Two of these hold each landing skid of a quadcopter to its leg.

- Skid: 10 mm carbon tube, pushed in lengthwise at assembly, then gripped so that it neither slides nor turns.
- Fixing: one M2.5 screw, square to the skid and 10 mm from its axis. It comes through the leg into a sleeve nut with a smooth 3.5 mm barrel, 8 mm long. This piece sits on the barrel, between the leg and the nut's head.
- Load: 90 N each in a level hard landing. If one skid end lands first, one clamp is pushed toward its screw with 550 N and the other pulled away with 370 N.
- Wet grass and dry store rooms alternate; the grip must survive both.
- 8,000 a year.

The grip has to outlast swelling and creep, so the screw must not depend on plastic for its tension. The two lugs with the slit between them are moulded 8.8 mm across, over an 8 mm barrel. Tightening draws them in by 0.8 mm, until the leg seats on the steel. The screw then stays tight, and the ring stays stretched round the tube.

The bore is 9.9 mm for a 10 mm skid, with small lead-ins for pushing it through. The 2 mm slit leaves room for the whole draw, also when damp has widened the ring. PA6 without glass is tough enough to bend where lugs and ring meet, and a 2.5 mm radius eases that corner.

The ring is 7 mm wide with a 1.8 mm wall. The draw of 0.8 mm, and the 0.3 mm by which a 10 mm skid opens a 9.9 mm bore, stretch the ring. The thick roots of the lugs hardly give, so this falls on the plain wall from one lug round to the other, 27 mm long round its middle: up to 1.1 / 27 = 4%. Dry PA6 yields at about 4%, so a dry ring may yield as the screw is tightened, before any landing. A pull of 370 N adds up to 370 / (2 x 1.8 x 7) = 15 MPa, before bending at the necks. The stretch in a dry ring, that bending, and the 550 N push, must be tested.

The model, in CadQuery:

```python
"""Skid clamp. A slit ring round z, whose lugs sit on a sleeve nut."""

import cadquery as cq

BARREL_CORED = 3.7
SKID_BARREL_L = 8
SKID_D = 10
LEG_FOOT_Z = 10
RING_D, RING_W = 13.5, 7
RING_BORE = SKID_D - 0.1
LUG_DRAW = 0.8  # also closes a ring that damp has swollen
LUG_T, LUG_SLIT, LUG_TOP, RING_LEAD_IN = SKID_BARREL_L + LUG_DRAW, 2, 14, 0.4
NECK_R = 2.5  # where the lugs bend on the ring

lugs = cq.Workplane().box(LUG_T, LUG_TOP, RING_W, centered=(True, False, True))
slit = cq.Workplane().box(LUG_SLIT, LUG_TOP, RING_W, centered=(True, False, True))
screw_hole = (
    cq.Workplane("YZ", origin=(0, LEG_FOOT_Z, 0))
    .circle(BARREL_CORED / 2)
    .extrude(LUG_T, both=True)
)

clamp = (
    cq.Workplane()
    .cylinder(RING_W, RING_D / 2)
    .union(lugs)
    .edges("|Z")
    .edges(cq.selectors.BoxSelector((-LUG_T, 1, -RING_W), (LUG_T, RING_D / 2, RING_W)))
    .fillet(NECK_R)
    .edges("|Z and >Y")
    .fillet(0.8)
    .cut(cq.Workplane().cylinder(RING_W, RING_BORE / 2))
    .edges("%CIRCLE")
    .filter(lambda edge: edge.IsClosed())
    .chamfer(RING_LEAD_IN)
    .cut(slit)
    .cut(screw_hole)
)

result = clamp
```
